- Joins the two nylon halves of a current transformer's case so that one swings through 184° on the other.
- Datum: middle of the hinge, measured along its axis.
- Fixed lugs: from 13.6 to 17.0 mm on each side, bored 2.1 mm.
- Swinging knuckles: from 6.4 to 13.4 mm on each side, bored 2.2 mm.
- Load: 12 N across the axis with the case shut, shared by both ends.
- It goes in from one side, by hand press, as the last structural step, and must not work out afterwards.
- Indoors, occasional damp; opened only now and then.
- 30,000 a year.

One straight pin through all four bores keeps them in line, and 2 mm wire runs freely in the 2.2 mm knuckles. Strength is no issue: 6 N at each end over 3.1 mm² is about 2 MPa of shear.

Stainless 304 wire resists damp and heads cold. At this volume, heading wastes almost no metal, where turning would cut the whole shank down from head size.

The shank is 34 mm long, so it ends flush with the far lug. A domed head, 3.5 mm across and 1.2 mm high, stops it against the near one.

For 3 mm under the head the pin is 2.15 mm thick with a fine rolled knurl, whose crests rise to 2.25 mm and bite into the near lug's 2.1 mm bore. That holds it without glue or a clip, and the grip stays within the 3.4 mm lug, clear of the turning knuckle. The tip is tapered over 0.5 mm to find each bore.

The model, in build123d:

```python
"""Hinge pin. One pin through both lugs and both knuckles, knurled under its head

z = 0 is the underside of the head, 17 mm from the middle of the hinge; the shank runs down along -z.
"""

from build123d import *

PLAY = 0.2
PIN_D, PIN_L, PIN_HEAD_D, PIN_HEAD_H, PIN_TIP = 2, 34, 3.5, 1.2, 0.5
KNURL_D = 2.15  # drawn plain; the knurl's crests rise to 2.25
KNURL_L = 3

with BuildPart() as pin:
    with BuildSketch(Plane.XZ):
        with BuildLine():
            TangentArc((0, PIN_HEAD_H), (PIN_HEAD_D / 2, 0), tangent=(1, 0))
            Polyline((PIN_HEAD_D / 2, 0), (KNURL_D / 2, 0), (KNURL_D / 2, -KNURL_L), (PIN_D / 2, -KNURL_L - PLAY),
                     (PIN_D / 2, PIN_TIP - PIN_L), ((PIN_D - PIN_TIP) / 2, -PIN_L), (0, -PIN_L), (0, PIN_HEAD_H))
        make_face()
    revolve(axis=Axis.Z)

result = pin.part
```
